The first link of a SCARA robot, 300 a year, must be light and stiff and bear 2400 N up or down at a tool 800 mm from its shoulder axis. From that axis at the arm's underside, the shoulder's hub enters from below, 113.9 across and 4.5 deep, with eight M8 screws on a 60 circle, and the elbow's hub enters from above at x = -445, 77.9 across with its face at z = 68.5 and eight M5 screws on a 65 circle, each with an 8 mm dowel 32.5 mm toward +x. Below, an M12 stop bolt sits at x = -113; on top, a stop bar 18 x 50 with two M6 screws 28 apart at x = -331; 6 mm gauge keys enter below at x = -85 and on top at x = -516, y = 30; and the neighbours pass at z = -1 and z = 74.5.

A closed box is the stiffest form for this height, so I cast it hollow in A356, 136 wide and 73 deep. The sand core stands in three 80 mm hatches, which are closed by flush covers; the two at the ends also give a key access to the hub screws.

The shoulder sees the most bending. There the floor is a 26 mm slab from wall to wall, tapering to the first of three ribs. The elbow's hub is let into an 18 mm roof, which leaves 10 mm under it, once faced from below, for the screws to clamp, and 14 mm walls beside it feed the slab as it freezes.

Clear of the hubs, the weakest section is at the middle hatch: 2400 x 0.578 = 1390 N m over 41 cm³ gives 34 MPa, against a yield of 90 as cast. Local peaks are estimated at 82 and need a test.

Bosses inside back up the stop bolt and the bar, and the bar is let in 4 mm so that its screws aren't sheared. The underside is faced with the shoulder's seat, and the arm is clamped on that face for the elbow's, which makes the axes parallel.

CAD program (build123d, mm):

```python
"""Inner arm."""

import math
from build123d import *

UP, DOWN = (Align.CENTER, Align.CENTER, Align.MIN), (Align.CENTER, Align.CENTER, Align.MAX)
CLEAR = {3: 3.4, 4: 4.5, 5: 5.5, 6: 6.6, 8: 9}
LEAD_IN = 0.5  # chamfer at every seat and spigot
CAST_FILLET = 3
SOCKET_HEAD = {3: (5.5, 2.5), 4: (7, 3), 5: (8.5, 4), 6: (10, 5), 8: (13, 6), 10: (16, 8), 12: (18, 10)}  # ISO 4762: head, key


def around(diameter, count, start=0, centre=(0, 0)):
    """A bolt circle."""
    return [(centre[0] + diameter / 2 * math.cos(a), centre[1] + diameter / 2 * math.sin(a)) for a in (math.radians(start + 360 * k / count) for k in range(count))]


def paired(*points):
    """Each point and its twin on the other side."""
    return [(x, side * y) for x, y in points for side in (1, -1)]


INNER_L = 445
INNER_H = 73
ZERO_W, ZERO_DEPTH = 6, 4  # a gauge key through a slot in each of two links finds that axis's zero again
HUB_RECESS = 4.5
ARM_GRIP = 10
HUB_DOWEL = 8
HUB_DOWEL_AT = (32.5, 0)
DOWEL_PLAY = 0.02  # in the piece that comes off
INNER_RING_HOLES = around(65, 8, 22.5)
HUB_D = 78
MAIN_HUB_D = 114
MAIN_HUB_HOLES = around(60, 8, 22.5)
MAIN_GRIP = 20
BASE_FRONT = -85
BASE_ZERO = (BASE_FRONT, 0), 16  # middle and length of the mating slot in the robot's base; the arm's own is longer
STOP_ROUND = 3
STOP_SUNK = 4
STOP_PLAY = 0.1
STOP_HEAD_PLAY = 0.5
SHOULDER_STOP, SHOULDER_STOP_THREAD, SHOULDER_STOP_SUNK = (-113, 0), 12, 3  # under the arm; the urethane sleeve on its head meets stop blocks on the robot's base when the arm has swung 133 degrees
STOP_BAR, STOP_BAR_X, STOP_BAR_PITCH = (18, 50, 11), 114 - INNER_L, 28
STOP_BAR_SCREWS = paired((STOP_BAR_X, STOP_BAR_PITCH / 2))
INNER_HALF, INNER_END, INNER_CROWN, INNER_CORNER, INNER_EDGE, INNER_DRAFT = 68, 60, 71, 12, 4, 1.5
INNER_WALL, INNER_RIB, INNER_RIB_H = 8, 6, 14
INNER_RIBS = (-150, -295, -369)
ROOT_FLOOR, ROOT_WALL, ROOT_ROOF, ROOT_ROUND, ROOT_X = 26, 13, 10, 12, -60
TIP_ROOF, TIP_WALL, TIP_ROUND = 18, 14, 6  # the thick roof under the elbow, beyond the last rib; its walls are thick enough to feed it as it freezes
BAY_FLOOR = 13  # round the middle hatch
SPOT_FACE_D, FIXTURE_D = 18, 5.5
INNER_FIXTURE_HOLES = paired((-INNER_L, 46), (0, 10))  # they hold the arm on its faced underside while the elbow's seat is milled
HATCH_D, COVER_D, COVER_T, COVER_PCD, COVER_PLAY = 80, 104, 3, 92, 0.6  # flush covers over the hub screws and the core's window
HATCHES = [(0, 1), (-INNER_L / 2, -1), (-INNER_L, -1)]  # x, and the side that each looks to
COVER_HOLES = around(COVER_PCD, 4, 45)
STOP_BOSS_D, STOP_BOSS_H, STOP_PAD, STOP_PAD_H = 28, 27, (64, 30), 16  # inside, behind the stop bolt and the bar
ELBOW_ZERO_Y = 30
INNER_ZEROS = (BASE_ZERO[0], 20), ((-INNER_L - INNER_CROWN, ELBOW_ZERO_Y), 20)  # underneath and on top


def at(points, z=0, side=1):
    """Places on a face at height z that looks up (side 1) or down (-1)."""
    return [Location((x, y, z), (0 if side > 0 else 180, 0, 0)) for x, y in points]


def bore(places, diameter, depth):
    with Locations(*places):
        Cylinder(diameter / 2, depth, align=DOWN, mode=Mode.SUBTRACT)


def seat(places, diameter, depth):
    """A bore with a lead-in."""
    bore(places, diameter, depth)
    with Locations(*places):
        Cone(diameter / 2, diameter / 2 + LEAD_IN, LEAD_IN, align=DOWN, mode=Mode.SUBTRACT)


def zero_slot(middle, length, turn=0):
    with BuildSketch() as slot:
        with Locations(middle):
            SlotOverall(length, ZERO_W, rotation=turn)
    return slot.sketch


def stop_pocket(middle, size):
    with BuildSketch() as pocket:
        with Locations(middle):
            RectangleRounded(size[0] + STOP_PLAY, size[1] + STOP_PLAY, STOP_ROUND)
    return pocket.sketch


def sink(sketch, z, depth, side=1):
    """Sinks an outline into a face at height z that looks up (side 1) or down (-1), and clears what stands over it."""
    extrude(Plane.XY.offset(z - side * depth) * sketch, depth + 1, dir=(0, 0, side), mode=Mode.SUBTRACT)


def head_seat(thread):
    return SOCKET_HEAD[thread][0] + STOP_HEAD_PLAY


def sharp_corners(part, hollow=True):
    """The sharp edges that are hollow, or those that stand out."""
    normals = {}
    for face in part.faces():
        for edge in face.edges():
            normals.setdefault(edge, []).append(face.normal_at(edge @ 0.5))
    return [edge for edge, n in normals.items() if n[0].dot(n[-1]) < 0.95 and part.is_inside(edge @ 0.5 + (n[0] - n[-1]).normalized() * 0.2) == hollow]


def inner_plan(inset):
    half, end, crown = INNER_HALF - inset, INNER_END - inset, INNER_CROWN - inset
    with BuildSketch() as plan:
        with BuildLine():
            ThreePointArc((end, -half), (crown, 0), (end, half))
            Line((end, half), (-INNER_L - end, half))
            ThreePointArc((-INNER_L - end, half), (-INNER_L - crown, 0), (-INNER_L - end, -half))
            Line((-INNER_L - end, -half), (end, -half))
        make_face()
        fillet(plan.vertices(), INNER_CORNER)
    return plan.sketch


def inner_box(inset):
    """The arm's outside, or its room; the sides lean in both ways from the parting at half height."""
    lean = (INNER_H / 2 - inset) * math.tan(math.radians(INNER_DRAFT))
    with BuildPart() as box:
        loft([Plane.XY.offset(z) * inner_plan(inset + more) for z, more in ((inset, lean), (INNER_H / 2, 0), (INNER_H - inset, lean))], ruled=True)
        flats = box.faces().sort_by(Axis.Z)
        fillet(flats[0].edges() + flats[-1].edges(), INNER_EDGE)
    return box.part


HUB_BOSS_H, MAIN_BOSS_H = HUB_RECESS + ARM_GRIP, HUB_RECESS + MAIN_GRIP


def room_section(x, wall, floor, roof, corner):
    with BuildSketch(Plane.YZ.offset(x)) as section:
        with Locations((0, (floor + INNER_H - roof) / 2)):
            RectangleRounded(2 * (INNER_HALF - wall), INNER_H - floor - roof, corner)
    return section.sketch


def inner_room():
    """The core: the room less its thick ends, its ribs and its bosses."""
    root, bay, thin = (ROOT_WALL, ROOT_FLOOR, ROOT_ROOF, ROOT_ROUND), (INNER_WALL + 1, BAY_FLOOR, INNER_WALL + 1, INNER_EDGE + 1), INNER_WALL + 1
    first, second, last = INNER_RIBS
    with BuildPart() as between_ends:
        loft([room_section(INNER_CROWN, *root), room_section(ROOT_X, *root), room_section(first, *bay), room_section(second, *bay)], ruled=True)
        with Locations((second, 0, 0)):
            Box(second - last, 2 * INNER_HALF, INNER_H, align=(Align.MAX, Align.CENTER, Align.MIN))
        extrude(room_section(last, TIP_WALL, thin, TIP_ROOF, TIP_ROUND), INNER_L / 2, dir=(-1, 0, 0))
    with BuildPart() as room:
        add(inner_box(INNER_WALL))
        add(between_ends.part, mode=Mode.INTERSECT)
        fillet([e for e in sharp_corners(room.part, hollow=False) if not -INNER_L < e.center().X < 0], CAST_FILLET)
        for x in INNER_RIBS:
            with BuildSketch(Plane.YZ.offset(x)):
                with Locations((0, INNER_H / 2)):
                    Rectangle(2 * INNER_HALF, INNER_H)
                    RectangleRounded(2 * (INNER_HALF - INNER_WALL - INNER_RIB_H), INNER_H - 2 * (INNER_WALL + INNER_RIB_H), 8, mode=Mode.SUBTRACT)
            extrude(amount=INNER_RIB / 2, both=True, mode=Mode.SUBTRACT)
        with Locations(SHOULDER_STOP):
            Cone(STOP_BOSS_D / 2 + 4, STOP_BOSS_D / 2, STOP_BOSS_H, align=UP, mode=Mode.SUBTRACT)
        with BuildSketch(Plane.XY.offset(INNER_H - STOP_PAD_H)):
            with Locations((STOP_BAR_X, 0)):
                SlotOverall(*STOP_PAD, rotation=90)
        extrude(amount=STOP_PAD_H, mode=Mode.SUBTRACT)
        rib_roots = [e for f in room.faces().filter_by(Axis.X) if f.inner_wires() for e in f.outer_wire().edges()]
        boss_roots = [e for f in room.faces() if abs(f.normal_at().Z) > 0.9 for wire in f.inner_wires() for e in wire.edges()]
        fillet(rib_roots + boss_roots, CAST_FILLET)
    return room.part


def hatch_places(depth=0):
    return [at([(x, 0)], INNER_H - depth if side > 0 else depth, side)[0] for x, side in HATCHES]


hubs = at([(0, 0)], 0, -1) + at([(-INNER_L, 0)], INNER_H)
with BuildPart() as arm:
    add(inner_box(0))
    add(inner_room(), mode=Mode.SUBTRACT)
    bore(hatch_places(), HATCH_D, BAY_FLOOR + 1)
    seat(hatch_places(), COVER_D + COVER_PLAY, COVER_T)
    bore([hatch * p for hatch in hatch_places() for p in at(COVER_HOLES)], 3, BAY_FLOOR + 1)
    for hub, rim, bolts, thread, boss in zip(hubs, (MAIN_HUB_D, HUB_D), (MAIN_HUB_HOLES, INNER_RING_HOLES), (8, 5), (ROOT_FLOOR, HUB_BOSS_H)):
        seat([hub], rim, HUB_RECESS)
        bore([hub * p for p in at(bolts)], CLEAR[thread], boss)
        seat([hub * Pos(*HUB_DOWEL_AT, -HUB_RECESS)], HUB_DOWEL + DOWEL_PLAY, boss - HUB_RECESS)
    bore([hubs[0] * p for p in at(MAIN_HUB_HOLES, -MAIN_BOSS_H)], SPOT_FACE_D, ROOT_FLOOR - MAIN_BOSS_H)  # faced for the screws' washers
    bore([hubs[1] * Pos(0, 0, -HUB_BOSS_H)], HUB_D, TIP_ROOF - HUB_BOSS_H)
    bore(at(INNER_FIXTURE_HOLES, INNER_H), FIXTURE_D, INNER_H)
    bore(at([SHOULDER_STOP], 0, -1), head_seat(SHOULDER_STOP_THREAD), SHOULDER_STOP_SUNK)
    bore(at([SHOULDER_STOP], 0, -1), SHOULDER_STOP_THREAD, STOP_BOSS_H)
    sink(stop_pocket((STOP_BAR_X, 0), STOP_BAR), INNER_H, STOP_SUNK)
    bore(at(STOP_BAR_SCREWS, INNER_H), 6, STOP_PAD_H)
    sink(zero_slot(*INNER_ZEROS[0]), 0, ZERO_DEPTH, -1)
    sink(zero_slot(*INNER_ZEROS[1]), INNER_H, ZERO_DEPTH)

result = arm.part
```
